This body holds a 4.1 mm plastic tube, whose two walls measure 1.1 mm together, while a sprung plunger pinches it shut with 21 N; 3,600 are needed a year, and neighbours stand 40 mm apart. Measured outward from the front of a 2 mm panel, it sits in a 27.3 mm hole with a flat 12.85 mm from the centre and is held by an M27x1 nut 4 mm high, set with thread sealant. The plunger is 11.9 mm across, has a 9 x 1.5 mm O-ring in a 9.5 mm groove at z 5 to 7, where it stands 12.4 mm across until the bore squeezes it, and a 3 x 16 mm cross pin at z -4, moves back 3 mm, and ends at z 17.3 when its 33 mm armature disc meets the body at z -9; behind the panel a solenoid can, 37 mm outside and 34 mm in the bore, has a thin rim from z -5 back to be fixed to the body, a number disc of 19 mm goes on the front, and disinfectant runs over it all.

Nearly everything here is round, so the body is turned from aluminium bar; a mill then cuts the slot, the flat and the pin's way. It is anodised last, so that no cut face lies bare under the disinfectant.

The anvil lies at z 18, 0.7 mm beyond the plunger's stop. Two tube walls measure 1.1 mm, so the spring's force lands on the tube and not on the stop. The slot is 4.2 mm high and open at one side, so a line can be laid in without threading it through.

The 12 mm bore starts at z 1, and the O-ring stays in it through the whole stroke. Further back the bore opens to 13 mm, so the seal passes the edges of the pin's way untouched at assembly. That way is 3.2 mm wide and keeps the chisel end square to the tube.

A flat at 12.7 mm clocks the body in the panel. It cuts just below the thread's root, so the nut's sealant must fill the gap there to keep disinfectant out. A 37 mm flange bears from behind, and the can's rim is rolled into a groove in the spigot. A shallow seat in the front takes the number disc.

The model, in build123d:

```python
"""Valve body. The bore is relieved along the pin's way, so that the plunger's seal passes its edges untouched."""

import math
from build123d import *

SKIN = 2
VALVE_D = 25
VALVE_HIGH = 30.5
VALVE_THREAD = 27
VALVE_CAN = 37
VALVE_SPIGOT = 34
VALVE_SEAT = -9
VALVE_ANVIL = 18
CRIMP = (-7.6, -5.8)
TUBE_SLOT = (3, 4.2)
NUMBER_SEAT = (20.6, 0.6)
VALVE_FLAT = 12.7
ADD = Mode.ADD
CUT = Mode.SUBTRACT
MIDDLE = [(0, 0)]


def outline(points):
    """A closed sketch through (u, v) corners; a third number rounds the corner."""
    corners = []
    for k, point in enumerate(points):
        before, here, after = (Vector(*p[:2]) for p in (points[k - 1], point, points[(k + 1) % len(points)]))
        radius = point[2] if len(point) > 2 else 0
        if radius:
            a, b = (before - here).normalized(), (after - here).normalized()
            half = math.acos(a.dot(b)) / 2
            corners.append((here + a * (radius / math.tan(half)), here + (a + b).normalized() * (radius / math.sin(half) - radius), here + b * (radius / math.tan(half))))
        else:
            corners.append((here, None, here))
    edges = []
    for (start, crown, end), following in zip(corners, corners[1:] + corners[:1]):
        if crown is not None:
            edges.append(Edge.make_three_point_arc(start, crown, end))
        if (following[0] - end).length > 1e-6:
            edges.append(Edge.make_line(end, following[0]))
    return Face(Wire(edges))


def oblong(u0, u1, v0, v1, radius=0):
    return outline([(u0, v0, radius), (u1, v0, radius), (u1, v1, radius), (u0, v1, radius)])


def disc(diameter, at=(0, 0)):
    return Face(Wire.make_circle(diameter / 2, Plane((*at, 0))))


def slot(a, b, wide):
    """A round-ended slot between two centres."""
    a, b = Vector(*a), Vector(*b)
    along = (b - a).normalized() * (wide / 2)
    across = Vector(-along.Y, along.X)
    return Face(Wire([Edge.make_line(a - across, b - across), Edge.make_three_point_arc(b - across, b + along, b + across),
                      Edge.make_line(b + across, a + across), Edge.make_three_point_arc(a + across, a - along, a - across)]))


def prism(sketches, start, end, along="z", mode=ADD):
    """Extrudes along an axis or off a plane. A sketch's u, v are x, y along z; x, z along y; y, z along x."""
    low, high = sorted((start, end))
    if isinstance(along, Plane):
        plane = along.offset(low)
    else:
        plane = {"x": Plane.YZ.offset(low), "y": Plane.XZ.offset(-high), "z": Plane.XY.offset(low)}[along]
    faces = [plane * sketch for sketch in (sketches if isinstance(sketches, list) else [sketches])]
    extrude(faces, high - low, dir=plane.z_dir, mode=mode)


def rods(diameter, at, start, end, along="z", mode=ADD):
    prism([disc(diameter, p) for p in at], start, end, along, mode)


def holes(diameter, at, start, end, along="z"):
    rods(diameter, at, start, end, along, CUT)


def turned(points, at=(0, 0), mode=ADD):
    """Revolves (diameter, z) corners about an upright axis; a third number chamfers the corner."""
    corners = []
    for k, point in enumerate(points):
        before, here, after = (Vector(p[0] / 2, p[1]) for p in (points[k - 1], point, points[(k + 1) % len(points)]))
        corners += [here + (other - here).normalized() * point[2] for other in (before, after)] if len(point) > 2 else [here]
    revolve(Plane((*at, 0), (1, 0, 0), (0, -1, 0)) * outline([(c.X, c.Y) for c in corners]), Axis((*at, 0), (0, 0, 1)), mode=mode)


spigot = VALVE_SPIGOT + 0.04
with BuildPart() as part:
    turned([(12, 1), (13, -0.5), (13, VALVE_SEAT, 0.3), (spigot, VALVE_SEAT, 0.5), (spigot, CRIMP[0]), (spigot - 1, CRIMP[0]), (spigot - 1, CRIMP[1]), (spigot, CRIMP[1]), (spigot, -5),
            (VALVE_CAN, -5), (VALVE_CAN, -SKIN), (VALVE_THREAD, -SKIN), (VALVE_THREAD, -1), (VALVE_D, -1), (VALVE_D, 0),
            (VALVE_THREAD, 0), (VALVE_THREAD, 4, 0.7), (VALVE_D, 4), (VALVE_D, VALVE_HIGH, 1), (0, VALVE_HIGH), (0, VALVE_ANVIL), (12, VALVE_ANVIL)])
    holes(NUMBER_SEAT[0], MIDDLE, VALVE_HIGH - NUMBER_SEAT[1], VALVE_HIGH)
    prism(oblong(-TUBE_SLOT[0], 20, VALVE_ANVIL - TUBE_SLOT[1], VALVE_ANVIL), -20, 20, "y", CUT)  # takes 4.1 mm tubing
    prism(slot((-8, 0), (8, 0), 3.2), VALVE_SEAT, -1, mode=CUT)  # guides the cross pin
    prism(oblong(VALVE_FLAT, 20, -SKIN, 5), -20, 20, "y", CUT)

result = part.part
```
